Six bushings take 12 kV conductors through a breaker's earthed lid. This is the solid insulation between conductor and mounting flange. Heights are from the lid's outer face.

- Conductor: Ø22 copper rod, from −266 to its stud's shoulder at 245. Grooves of Ø20, 6 mm wide, start at −212 and 230. A live clamp grips it below −232.
- Flange: aluminium, from 12 to 34. Its bore narrows downward from Ø42 to Ø40.5, with four notches out to 23 mm radius.
- The lid's opening is Ø60. On three bushings, a transformer of 58 mm bore is slipped on from below, at −3 to −59.
- A bonded silicone cover will protect everything above the flange from the weather.
- Withstand 42 kV for a minute and 75 kV impulse.
- The line may pull sideways with 500 N at 264, and nuts are tightened on the stud.
- 3,600 a year.

The insulation must also hold rod and flange together. So it is epoxy, gelled under pressure round the rod and through the flange, which leaves no air gap between them.

Below the flange the core is Ø54 and above it Ø49, both wider than the bore, so it grips the flange from both sides. Resin in the flange's notches stops it turning when a nut is tightened, and resin in the rod's grooves stops the rod sliding.

The thinnest insulation to earth is at the foot of the flange's bore: (40.5 − 22) / 2 = 9.2 mm, or 75 / 9.2 = 8.1 kV/mm on average at the impulse.

Ø54 passes the transformer with 2 mm all round. Further down the core tapers to Ø36 at −222, just above the live clamp.

Outside, the trunk is Ø39 up to 244. Above its shoulder, the side pull gives 500 × 218 / 5,230 = 21 MPa, even if the resin carried it without the copper.

CAD program (OpenSCAD, mm):

```openscad
// Bushing core. Cast round the rod and through the flange, which it grips from both sides

$fn = 96;
eps = 0.01;

CAST_DRAFT = 2;
CAST_FILLET = 2;
SEAT_H = 12;
COLLAR_H = 22;
COLLAR_BORE = 42;
COLLAR_KEYS = 4;
COLLAR_KEY = 8;
FOOT_Z = SEAT_H + COLLAR_H;
TRUNK_TOP = 244;
// epoxy core
CORE_D = 39;
CORE_FOOT = 49;
TAIL_D = 54;
TAIL_TIP = 36;
TAIL_L = 222;
TAIL_TAPER = 110;
TAIL_FILLET = 3;
ROD_D = 22;
STUD_Z = TRUNK_TOP + 1;
// grooves that anchor the rod in the resin
ROD_WAIST = 20;
ROD_WAIST_L = 6;
ROD_WAISTS = [10 - TAIL_L, TRUNK_TOP - 14];
POLE_DEPTH = 330;
CLAMP_H = 34;
CLAMP_Z = 81;
ROD_END = CLAMP_Z - CLAMP_H / 2 - POLE_DEPTH;

// What a drafted wall gives way over its height.
function lean(height, angle = CAST_DRAFT) = height * tan(angle);

function polar(r, angle) = r * [cos(angle), sin(angle)];

// Points of an arc, without its last one.
function arc(centre, r, from, to, steps = 16) =
    [for (i = [0 : steps - 1]) centre + polar(r, from + (to - from) * i / steps)];

// Outline of the flange's bore with its key notches, drawn in by inset.
function bore_outline(inset) =
    let (
        bore_r = COLLAR_BORE / 2,
        key_r = COLLAR_KEY / 2,
        key_at = bore_r - 2,
        fillet_at = bore_r + CAST_FILLET,
        reach = key_r + CAST_FILLET,
        pitch = 360 / COLLAR_KEYS,
        // directions of a fillet's centre, from the bore's axis and from the key's
        a = acos((fillet_at^2 + key_at^2 - reach^2) / (2 * fillet_at * key_at)),
        b = atan2(fillet_at * sin(a), fillet_at * cos(a) - key_at)
    )
    [for (i = [0 : COLLAR_KEYS - 1])
        let (q = 45 + i * pitch, next = q + pitch)
        each concat(
            arc(polar(key_at, q), key_r - inset, q - b, q + b, 24),
            arc(polar(fillet_at, q + a), CAST_FILLET + inset, q + b + 180, q + a + 180),
            arc([0, 0], bore_r - inset, q + a, next - a, 24),
            arc(polar(fillet_at, next - a), CAST_FILLET + inset, next - a + 180, next - b + 180)
        )];

module conductor_rod() {
    rotate_extrude()
        difference() {
            translate([0, ROD_END])
                square([ROD_D / 2, STUD_Z - ROD_END]);
            for (z = ROD_WAISTS)
                translate([ROD_WAIST / 2, z])
                    square([ROD_D, ROD_WAIST_L]);
        }
}

// The resin in the flange's bore; notches in the bore key it.
module bore_filling() {
    low = SEAT_H - eps;
    high = FOOT_Z + eps;
    bottom = bore_outline(lean(FOOT_Z - low));
    top = bore_outline(lean(FOOT_Z - high));
    n = len(bottom);
    polyhedron(
        points = concat(
            [for (p = bottom) [p[0], p[1], low]],
            [for (p = top) [p[0], p[1], high]]
        ),
        faces = concat(
            [[for (i = [0 : n - 1]) i]],
            [[for (i = [n - 1 : -1 : 0]) n + i]],
            [for (i = [0 : n - 1]) [i, n + i, n + (i + 1) % n, (i + 1) % n]]
        ),
        convexity = 6
    );
}

module tail() {
    slope = atan((TAIL_D - TAIL_TIP) / 2 / TAIL_TAPER);
    centre = [TAIL_TIP / 2 - TAIL_FILLET * tan((90 - slope) / 2), TAIL_FILLET - TAIL_L];
    rotate_extrude()
        polygon(concat(
            [[0, -TAIL_L]],
            arc(centre, TAIL_FILLET, -90, -slope),
            [
                centre + polar(TAIL_FILLET, -slope),
                [TAIL_D / 2, TAIL_TAPER - TAIL_L],
                [TAIL_D / 2, SEAT_H],
                [0, SEAT_H]
            ]
        ));
}

module trunk() {
    rotate_extrude()
        polygon([
            [0, FOOT_Z],
            [CORE_FOOT / 2, FOOT_Z],
            [CORE_FOOT / 2, FOOT_Z + 6],
            [CORE_D / 2, FOOT_Z + 12],
            [CORE_D / 2, TRUNK_TOP],
            [0, TRUNK_TOP]
        ]);
}

difference() {
    union() {
        tail();
        bore_filling();
        trunk();
    }
    conductor_rod();
}
```
